- Mouth of a water outlet. It turns the jet 12° aside and gives a non-return flap its seat and hinge.
- Datum: centre of the flap's seat; z outward, y up.
- Its back end is solvent-welded to the flat face of an ASA tube. That face crosses the axis at z -16.6, tilted 12° about y with its +x side nearer the mouth, and has a socket 59.4 across and 0.8 deep.
- The flap is a disc of 28.5 radius with a 22 mm wide hinge knuckle, and is cut straight at y 24.6 on each side of the knuckle. It turns on a 2 mm steel pin at y 28, z 2.4, and its tail must be stopped at 75°. The tail is 18 wide and 2.2 thick, and runs 3.4 up from the pin's centre when the flap is shut.
- Bore to match: 53.
- Up to 19 m³/h. Sun and chlorine.
- 40,000 a year.

The bend costs nothing if the tube is cut at an angle. The nozzle is a straight tube whose back end is mitred by 12°, so a plain core still draws along its axis. At the back it is 57.5 mm across, and 58.8 mm the long way of the mitred face, which still fits the socket.

At the mouth a ring of 62 mm surrounds the flap with 0.5 mm to spare, so the shut flap lies sheltered. The seat is 2 mm wide, from the 53 mm bore to the flap's edge, but only 1 mm at the top, where the tail's pocket cuts into it, and 0.45 mm at the knuckle's two corners, where the flap's straight edges come close to the bore.

Two ears stand 22.5 mm apart and leave the knuckle 0.25 mm each side. Their holes are 1.96 mm, so the pin's ends are gripped here and the flap turns on it. A pocket behind the hinge gives the flap's tail room to swing, and its edge stops the tail at 75°. Short of upright, the flap falls back when the flow ends. A slide from each side forms the pin holes.

The model, in CadQuery:

```python
"""Outlet nozzle. z = 0 at the flap's seat; the other end is mitred."""

import math
import cadquery as cq

DRAFT = 0.6
JET_BEND = 17.5
JET_SKEW = 12
JET_SEAT = 20
JET_BORE = 53
JET_SPIGOT = 58.6
JET_RING = 62
JET_RIM = 4.6
COLLAR_H = 19
NOZZLE_Z = COLLAR_H + 1.8  # the face that the nozzle is welded to, measured along the tube
FLAP_HINGE = (28, 2.4)
FLAP_KNUCKLE = 22
FLAP_R = 28.5
FLAP_T = 2.2
FLAP_OPEN = 75


def sin(angle):
    return math.sin(math.radians(angle))


def cos(angle):
    return math.cos(math.radians(angle))


def tan(angle):
    return math.tan(math.radians(angle))


def pocket(y, z, length, width, height, draft=DRAFT):
    """A pocket with its floor at z, which widens upwards by its draft."""
    spread = 2 * height * tan(draft)
    return (
        cq.Workplane(cq.Plane((0, y, z + height), (1, 0, 0), (0, 0, -1)))
        .rect(length + spread, width + spread)
        .extrude(height, taper=draft)
    )


def flap_pin_hole(diameter, start=-FLAP_KNUCKLE, length=2 * FLAP_KNUCKLE):
    return cq.Workplane("YZ", origin=(start, *FLAP_HINGE)).circle(diameter / 2).extrude(length)


bore, neck, ring = JET_BORE / 2, JET_SPIGOT / 2 - 0.4, JET_RING / 2
up, out = FLAP_HINGE
stop = up + (out * cos(FLAP_OPEN) - FLAP_T / 2) / sin(FLAP_OPEN)  # the flap's tail lands on this edge

nozzle = (
    cq.Workplane("XZ")
    .polyline([
        (bore - 0.3, -30),
        (neck - 0.3, -30),
        (neck, -JET_RIM),
        (ring, -JET_RIM),
        (ring - 0.1, JET_RIM),
        (FLAP_R + 0.6, JET_RIM),
        (FLAP_R + 0.5, 0),
        (bore, 0),
    ])
    .close()
    .revolve(360, (0, 0), (0, 1))
)
nozzle = nozzle.faces(">Z").edges(cq.selectors.RadiusNthSelector(-1)).fillet(0.8)
nozzle = nozzle.edges(cq.selectors.RadiusNthSelector(-1)).fillet(0.5)

# ears of the flap's hinge
ear = (
    cq.Workplane("XY", origin=(FLAP_KNUCKLE / 2 + 1.9, up + 0.3, -JET_RIM))
    .placeSketch(cq.Sketch().rect(3.4, 4.6).vertices().fillet(0.8))
    .extrude(2 * JET_RIM, taper=DRAFT)
)
nozzle = nozzle.union(ear).union(ear.mirror("YZ"))

nozzle = (
    nozzle
    .cut(pocket(stop + 3, -1.8, FLAP_KNUCKLE - 3.4, 5.95, 2, 1))
    .cut(pocket(up, 0, FLAP_KNUCKLE + 0.5, 10, 6))
    .cut(flap_pin_hole(1.96))
)

# the mitre, square to the tube
tube = cq.Plane((0, 0, -JET_SEAT), (cos(JET_SKEW), 0, sin(JET_SKEW)), (-sin(JET_SKEW), 0, cos(JET_SKEW)))
waste = cq.Workplane(tube).workplane(offset=NOZZLE_Z - JET_BEND).rect(100, 100).extrude(-50)

result = nozzle.cut(waste)
```
